Inside a pipe wrench's aluminium housing, a threaded steel shank slides up and down and rocks 3° each way. This piece sits between them, so that the thread doesn't wear the housing and the springs act evenly. Datum: the shank's axis, at the height where it rocks.

- Shank: 22.2 mm front to rear, 12 mm thick, thread crests, 1.2 mm wide and 4.2 mm apart, on the front and rear edges; inserted from above.
- Passage: 13 mm wide; walls 11.95 mm in front and 12.85 mm behind; above the datum the front one leans outward by 3°, the rear one by 1°.
- One side wall has a recess 7.6 mm from the mid-plane, 13.4 to 22.6 mm up at its front end and 12.1 to 23.9 mm up at its rear end, and another 8.4 mm from it, 4.5 mm wide and 5.2 mm high, centred 11.45 mm forward and 7.5 mm up.
- Springs press inward with 50 N each, 20 mm up in front and 16 mm up behind. Their round pockets open 8.7 mm wide in the walls.
- At full rock the shank presses forward with 10 kN.
- Height available: 4 mm below to 36 mm above.
- Grit and water. 10,000 a year.

One strip can line both edges of the shank and still spring open, so the guide is a U: two legs joined by a strap across one side. Hard spring strip 0.8 mm thick fits the gaps. It is stamped and bent in a progressive die, with an inner bend radius of 3.2 mm, four thicknesses, so that hard strip doesn't crack.

The legs stand 22.1 mm apart, 0.1 mm less than the shank, so they press on it lightly. They are 6.4 mm wide. At full rock the front leg lies on roughly 110 mm² of wall, under 100 MPa on average. But the round crests touch it only along its middle. About four of them have wall behind them and carry 2.5 kN each, which 0.8 mm strip spreads over some 2.8 x 2.6 mm, or about 340 MPa. That is above the yield of the housing's A356-T6, about 200 MPa, but under half of its hardness, about 800 MPa. So the wall takes shallow dents under the crests, and the leg beds in.

The 8 mm high strap and a small ear on the front leg sit in the two recesses. With the shank in place the guide can't shift out of them, so it needs no fastener. The upper tips flare by 25° to lead the shank in. V notches in the lower ends let them ride over the thread's round crests.

The model, in CadQuery:

```python
"""Guide. A U of spring strip round the shank, which runs along z. The shank keeps its ear in the side wall's recess.

Front is -x, and z = 0 is the strap's lower edge, 14 mm above the datum.
STRAP_Y, LEG_END, LEG_TOPS and EAR_Y are heights on the whole wrench, where the datum lies at 223.5.
"""

from math import cos, radians, sin, tan
import cadquery as cq

SHANK_T = 12
MAJOR = 22.2
GUIDE_T, GUIDE_R, GUIDE_SPAN = 0.8, 3.2, MAJOR - 0.1  # the legs press on the shank
STRAP_Y, STRAP_H, STRAP_PLAY = 237.5, 8, 0.4
STRAP_OUT, LEG_X, LEG_OUT = SHANK_T / 2 + STRAP_PLAY + GUIDE_T, (GUIDE_SPAN + GUIDE_T) / 2, GUIDE_SPAN / 2 + GUIDE_T
LEG_W, LEG_END, LEG_TOPS = 2 * (STRAP_OUT - GUIDE_T - GUIDE_R), 220.8, (253, 250.5)  # front, rear
NOTCH_H, PRONG_W = 2.2, 1
TIP_L, TIP_ANGLE = 4.5, 25  # the flared tips lead the shank in
EAR_Y, EAR_H, EAR_OUT = 231, 4, 8


def leg(way, top):
    """A leg with its flared tip, bent outwards round a centre beside the leg."""
    bend = GUIDE_R + GUIDE_T / 2
    setback = bend * tan(radians(TIP_ANGLE / 2))
    z = top - STRAP_Y - setback
    flare = TIP_L - setback
    inner, outer = GUIDE_R, GUIDE_R + GUIDE_T

    def at(radius, angle, along=0):
        """A point on the bend, moved along the strip's direction there."""
        a = radians(angle)
        return (
            way * (LEG_X + bend - radius * cos(a) + along * sin(a)),
            z + radius * sin(a) + along * cos(a),
        )

    return (
        cq.Workplane("XZ")
        .moveTo(*at(inner, 0, end - z))
        .lineTo(*at(inner, 0))
        .threePointArc(at(inner, TIP_ANGLE / 2), at(inner, TIP_ANGLE))
        .lineTo(*at(inner, TIP_ANGLE, flare))
        .lineTo(*at(outer, TIP_ANGLE, flare))
        .lineTo(*at(outer, TIP_ANGLE))
        .threePointArc(at(outer, TIP_ANGLE / 2), at(outer, 0))
        .lineTo(*at(outer, 0, end - z))
        .close()
        .extrude(LEG_W / 2, both=True)
    )


end = LEG_END - STRAP_Y

# strap
opening = (
    cq.Workplane("XY")
    .box(GUIDE_SPAN, 2 * (STRAP_OUT - GUIDE_T), STRAP_H, centered=(True, True, False))
    .edges("|Z")
    .fillet(GUIDE_R)
)
guide = (
    cq.Workplane("XY")
    .box(2 * LEG_OUT, 2 * STRAP_OUT, STRAP_H, centered=(True, True, False))
    .edges("|Z")
    .fillet(GUIDE_R + GUIDE_T)
    .cut(opening)
    .intersect(
        cq.Workplane("XY", origin=(0, LEG_W / 2, 0))
        .box(4 * LEG_OUT, 2 * STRAP_OUT, STRAP_H, centered=(True, False, False))
    )
)

# legs with flared tips
for way, top in zip((-1, 1), LEG_TOPS):
    guide = guide.union(leg(way, top))

# notches, which lift the lower ends over the thread's round crests
notches = (
    cq.Workplane("YZ")
    .polyline([(PRONG_W - LEG_W / 2, end), (LEG_W / 2 - PRONG_W, end), (0, end + NOTCH_H)])
    .close()
    .extrude(MAJOR, both=True)
)
guide = guide.cut(notches)

# ear on the front leg
ear = (
    cq.Workplane("XY", origin=(-LEG_X, 0, EAR_Y - STRAP_Y))
    .box(GUIDE_T, EAR_OUT, EAR_H, centered=(True, False, True))
)
guide = guide.union(ear)

result = guide
```
